We need the housing of the motor that tilts a drone's camera, 20,000 a year. The motor hangs out to one side and is balanced by dead weight, so every gram counts twice. It is also in plain view.

Datum is the mounting face, on the axis; depths run toward the closed end.

- End shield: 25 mm flange up to depth 1, then a 23.36 spigot to depth 3.6, glued in.
- Stator: 23.36 across, from depth 7.5 to 17.5, glued in. Its winding, 21.6 across, goes on to 19.0. Its depth must be set by the housing.
- Rear bearing: 4 × 8 × 3, from depth 19.1 to 22.1. Its outer ring must slide, pushed forward by a wave washer 0.5 high when fitted.

A 20 N pull on the camera puts 69 N sideways on this bearing. The rotor runs 0.25 mm inside the stator.

Bearing seat and stator bore must be concentric, since the air gap is only 0.25 mm. Both open toward the same end, so I turn the can from 6061 bar and bore them together. The turned surface, left bare, is the visible finish.

The can is 25 mm across, flush with the shield's flange, and its wall is 0.8. Bent by 69 N over 17 mm, the tube sees about 3 MPa, so a thicker wall would only add weight.

The 23.4 bore takes shield and stator with 0.04 for adhesive. At depth 17.5 it steps down to 22.0, which stops the stator and still clears the winding. The end is 4.4 thick in all. Its 8.02 seat is 3.5 deep, for the bearing and its washer, and leaves 0.9 mm of metal behind them. Lead-ins of 0.3 at bore and seat help assembly, and the outer edge has a 0.5 chamfer.

CAD program (CadQuery, mm):

```python
"""Large motor can."""

import cadquery as cq

d, length = 25, 23.5  # the can
iron_z, stack = 7.5, 10  # its inside
CAN_WALL = 0.8
CAN_STEP = 0.7
CAN_END = 4.4
BEARING_D = 8
BEARING_W = 3
WAVE_H = 0.5
BEARING_SEAT = BEARING_D + 0.02


def rod(d, z0, z1):
    """A round of diameter d at z0 that runs to z1."""
    return cq.Workplane("XY", origin=(0, 0, z0)).circle(d / 2).extrude(z1 - z0)


bore, floor = d - 2 * CAN_WALL, length - CAN_END
can = (
    rod(d, 1, length)
    .faces(">Z").edges().chamfer(0.5)
    .cut(rod(bore, 1, iron_z + stack))
    .cut(rod(bore - 2 * CAN_STEP, 1, floor))
    .cut(rod(BEARING_SEAT, floor, floor + BEARING_W + WAVE_H))
)
can = can.faces("<Z").edges(cq.selectors.RadiusNthSelector(0)).chamfer(0.3)
can = can.edges(cq.selectors.RadiusNthSelector(0)).edges("<Z").chamfer(0.3)

result = can
```
